The side brushes of our robot vacuum sweep dirt in from the skirting. You are designing the hub that holds the bristles, two per robot, 100,000 a year.

All heights are in mm above the floor. The drive spindle comes down from above and ends at 8.8. Its last 3.5 mm are a hexagon, 6.5 across flats, with a bore for a 2.2 mm screw. The chassis has its underside at 8, with a round recess 33 across whose roof is at 11.5. Round the spindle the roof has an opening 16.2 across, in which the face of the spindle's bush lies at 12.6. The hub turns in that recess at 150 rpm, and nothing of it may hang lower than 5. The robot drives over door sills, so the hub must slide over an edge from any side.

Bristles come as tufts with fused roots, 2.8 across, and sweep at 75 from the axis. A jam gives 0.12 N m. The owner changes a worn brush with a screwdriver.

An edge may come from any side, so the underside is a shallow cone, 31 mm across. Its rim lies at 8.2, just inside the recess, and it falls to a flat at 5.5. A sill meets a slope. ABS is stiff enough for it, moulds cleanly and takes glue for the tufts.

Two tufts stand opposite each other at 10 mm radius, in blind holes of 2.86. The sockets are tied to the rim and to the centre boss by 1.6 mm ribs. In a jam each tip sees 0.12 / (2 × 0.075) = 0.8 N.

The boss is 11 across with a hexagonal socket of 6.6, 3.4 deep, which carries the torque. The screw only holds the hub up. Its head sits in a pocket 1.9 deep, so it doesn't stand out to catch a sill or a carpet.

The part in build123d (millimetres):

```python
"""Side brush hub. A dome that rides over edges, with the screw's head sunk in it. z = 0 is the end of the spindle, +z down."""

from build123d import *

DRAFT = 0.6
SMALL_CLEAR = 2.5
BASE = 8
BUSH_Z = 13.4
SIDE_BUSH_L = 6
HEX_AF, HEX_BOSS = 6.5, 11
HEX_Z, HEX_END = BUSH_Z + SIDE_BUSH_L + 0.3, 23.2  # the side brush's moulded spindle
SIDE_Z = 32
TUFT_R = 10
TUFT_D = 2.8
TUFTS = 2
DOME_R = 15.5
DOME_LOW = 5.5
HUB_RECESS = 11.5


def box(x0, x1, y0, y1, r=0):
    with BuildSketch(mode=Mode.PRIVATE) as sketch:
        with Locations(((x0 + x1) / 2, (y0 + y1) / 2)):
            RectangleRounded(abs(x1 - x0), abs(y1 - y0), r) if r else Rectangle(abs(x1 - x0), abs(y1 - y0))
    return sketch.face()


def disc(d, at=(0, 0)):
    with BuildSketch(mode=Mode.PRIVATE) as sketch:
        with Locations(at):
            Circle(d / 2)
    return sketch.face()


def hexagon(across):
    with BuildSketch(mode=Mode.PRIVATE) as sketch:
        RegularPolygon(across / 2, 6, major_radius=False)
    return sketch.face()


def prism(outline, z0, z1, draft=DRAFT):
    """An outline extruded from z0 to z1, narrowing by the draft on its way."""
    face = outline.faces()[0]
    face = face if face.normal_at().Z > 0 else -face
    solid = Solid.extrude(face, (0, 0, abs(z1 - z0)))
    if draft:
        solid = solid.draft(solid.faces().sort_by(Axis.Z)[1:-1], Plane.XY, draft)
    return (solid if z1 > z0 else solid.mirror(Plane.XY)).moved(Pos(0, 0, z0))


def pad(outline, z0, z1, draft=DRAFT):
    add(prism(outline, z0, z1, draft))


def pocket(outline, z0, z1, draft=DRAFT):
    add(prism(outline, z0, z1, draft), mode=Mode.SUBTRACT)


def hole(d, z0, z1):
    pocket(disc(d), z0, z1, 0)


spindle = SIDE_Z - HEX_END
top, edge, low = spindle - HUB_RECESS + 0.8, spindle - BASE - 0.2, spindle - DOME_LOW
with BuildPart() as hub:
    with BuildSketch(Plane.XZ):
        Polygon((0, low), (6, low), (DOME_R, edge), (DOME_R - 0.1, top), (DOME_R - 1.6, top), (DOME_R - 1.7, edge - 1.2), (5, low - 1.6), (0, low - 1.6), align=None)
    revolve(axis=Axis.Z)
    pad(disc(HEX_BOSS), low - 1, HEX_Z - HEX_END + 0.1)
    pocket(hexagon(HEX_AF + 0.1), HEX_Z - HEX_END + 0.1, 0)
    with PolarLocations(TUFT_R, TUFTS):
        for outline, root in ((box(-5, 0, -0.8, 0.8), low - 1.4), (box(0, 4.5, -0.8, 0.8), edge), (disc(TUFT_D + 2.8), edge + 0.65)):  # socket, tied to boss and rim
            pad(outline, root, top)
        hole(TUFT_D + 0.06, top + 1, low)
    pocket(disc(4.8), low, low - 1.9)
    hole(SMALL_CLEAR, 0, low)

result = hub.part
```
